A power module locks into its cage with a tooth that a thumb draws in. This part carries the tooth and brings it back. Datum: x inward from the inner face of the module's side wall; y forward from the case's rear; z up from its underside; mm.
- Two 2 mm rivets through the wall: y 80 and 94, z 32.5.
- Tooth on the wall side: two 2.4 pegs at y 131.8 and 136.2, z 33.8. It must sink at least 2.1.
- Front panel at y 151 to 152.5: its slot spans x 3.0 to 10.1, z 26.5 to 38.5.
- Knob: mouth at y 155.5, socket 7.1 x 1.1 and 7.8 deep, with a catch window in its lower wall 3.5 to 6.5 from the mouth. The knob reaches 3 outboard of this part; the case's outside is at x -2.4.
- Thumb force: 30 N at most, at about y 165.
- Tug on the locked tooth: 80 N toward the rear.
- 20,000 a year.

One strip can be spring and lever together, so I stamp it from hard 301 stainless, 1 mm thick and 11 wide. It lies flat on the wall from y 76 and ends at y 163.

Pressed until it meets the end of the panel's slot, it moves 5.5 mm there. From an unstressed start, with I = 0.92 mm⁴, that takes about 12 N at the knob and sinks the tooth about 3.4 mm. The front rivet hole leaves 8.9 mm of width, where the stress is about 580 MPa. The strip is also set 3 degrees outward, so that it presses on the wall. That brings the force to about 19 N and the stress to about 890 MPa, and the tooth then sinks about 3 mm.

The 80 N tug loads the strip endways. Over the 42.5 mm to the tooth it would buckle at about 240 N, even without the wall beside it.

Just behind the panel, the strip cranks inward by 3.6 mm at 30 degrees. If it ran straight, the knob would stand 0.6 mm outside the case. The bends have 4 mm inside radii.

The end narrows to a 7 mm tang. A 0.4 mm barb on its lower edge slopes toward the tip, so the knob slides on and stays.

CAD program (FreeCAD, mm):

```python
"""Latch leaf.

x runs outward from the module's middle, and the wall's inner face is at x 58.6. y is the brief's. z = 0 is the strip's middle, 32.5 above the underside.
The strip is drawn as fitted, flat on the wall. The set is not drawn: when free, the strip stands 3 degrees outward from y 96, just ahead of the front rivet.
"""

import FreeCAD as App
import Part
from FreeCAD import Vector
from math import cos, radians, sin, tan

WIDTH = 122
SHEET = 1.2
SIDE = WIDTH / 2
LEAF_T = 1
LEAF_R = 4
LEAF_W = 11
LEAF_Z = 32.5
LEAF_TAIL = 76
LEAF_END = 163
LEAF_X, CRANK, CRANK_Y, CRANK_ANGLE = SIDE - 2 * SHEET - LEAF_T / 2, 3.6, 143, 30
CRANK_END = CRANK_Y + CRANK / tan(radians(CRANK_ANGLE))
MITRE = LEAF_T / 2 * tan(radians(CRANK_ANGLE / 2))
OUTER = [(LEAF_X + LEAF_T / 2, CRANK_Y + MITRE), (LEAF_X - CRANK - LEAF_T / 2, CRANK_END - MITRE)]
INNER = [(LEAF_X - LEAF_T / 2, CRANK_Y - MITRE), (LEAF_X - CRANK + LEAF_T / 2, CRANK_END + MITRE)]
TOOTH_Y = 138.5
TOOTH_Z = 33.8
PEGS = (-2.3, -6.7)
PEG_HOLE = 2.5
RIVETS = (80, 94)
RIVET_HOLE = 2.1
KNOB_Y = 155.5
TANG_W, TANG_R, BARB_Y, BARB_L, BARB_H = 7, 1, 3.5, 3, 0.4  # the knob snaps onto the leaf's tang: a barb stands in a window underneath
TANG_L = LEAF_END - KNOB_Y
TANG = [(0, TANG_W / 2), (0, -TANG_W / 2), (BARB_Y, -TANG_W / 2), (BARB_Y, -TANG_W / 2 - BARB_H), (BARB_Y + BARB_L, -TANG_W / 2)]


def corners(shape, points):
    """The upright edges at the given corners of the folded sheet."""
    return [
        min(shape.Edges, key=lambda edge: edge.CenterOfMass.distanceToPoint(Vector(x, y, 0)))
        for x, y in points
    ]


def tang_point(y, z):
    """A point on the tang's inward face, with y measured from the knob's start."""
    return Vector(LEAF_X - CRANK - LEAF_T / 2, KNOB_Y + y, z)


def wall_hole(diameter, y, z):
    """A cutter that runs inward from the wall's inner face."""
    return Part.makeCylinder(diameter / 2, 2 * LEAF_T, Vector(SIDE - 2 * SHEET, y, z), Vector(-1, 0, 0))


# the cranked sheet, up to the knob
profile = [
    (LEAF_X + LEAF_T / 2, LEAF_TAIL),
    OUTER[0],
    INNER[1],
    (LEAF_X - CRANK + LEAF_T / 2, KNOB_Y),
    (LEAF_X - CRANK - LEAF_T / 2, KNOB_Y),
    OUTER[1],
    INNER[0],
    (LEAF_X - LEAF_T / 2, LEAF_TAIL),
]
outline = Part.makePolygon([Vector(x, y, -LEAF_W / 2) for x, y in profile + profile[:1]])
leaf = Part.Face(outline).extrude(Vector(0, 0, LEAF_W))
leaf = leaf.makeFillet(LEAF_R + LEAF_T, corners(leaf, OUTER))
leaf = leaf.makeFillet(LEAF_R, corners(leaf, INNER))

# the tang, with its two front corners rounded
x, y = TANG_L - TANG_R, TANG_W / 2 - TANG_R
dx, dy = TANG_R * cos(radians(45)), TANG_R * sin(radians(45))
points = [tang_point(*p) for p in TANG]
edges = [Part.LineSegment(a, b).toShape() for a, b in zip(points, points[1:])]
edges += [
    Part.Arc(points[-1], tang_point(x + dx, -y - dy), tang_point(TANG_L, -y)).toShape(),
    Part.LineSegment(tang_point(TANG_L, -y), tang_point(TANG_L, y)).toShape(),
    Part.Arc(tang_point(TANG_L, y), tang_point(x + dx, y + dy), tang_point(x, TANG_W / 2)).toShape(),
    Part.LineSegment(tang_point(x, TANG_W / 2), points[0]).toShape(),
]
tang = Part.Face(Part.Wire(edges)).extrude(Vector(LEAF_T, 0, 0))
leaf = leaf.fuse(tang).removeSplitter()

rivets = [wall_hole(RIVET_HOLE, y, 0) for y in RIVETS]
pegs = [wall_hole(PEG_HOLE, TOOTH_Y + y, TOOTH_Z - LEAF_Z) for y in PEGS]

result = leaf.cut(rivets + pegs)
Part.show(result)
```
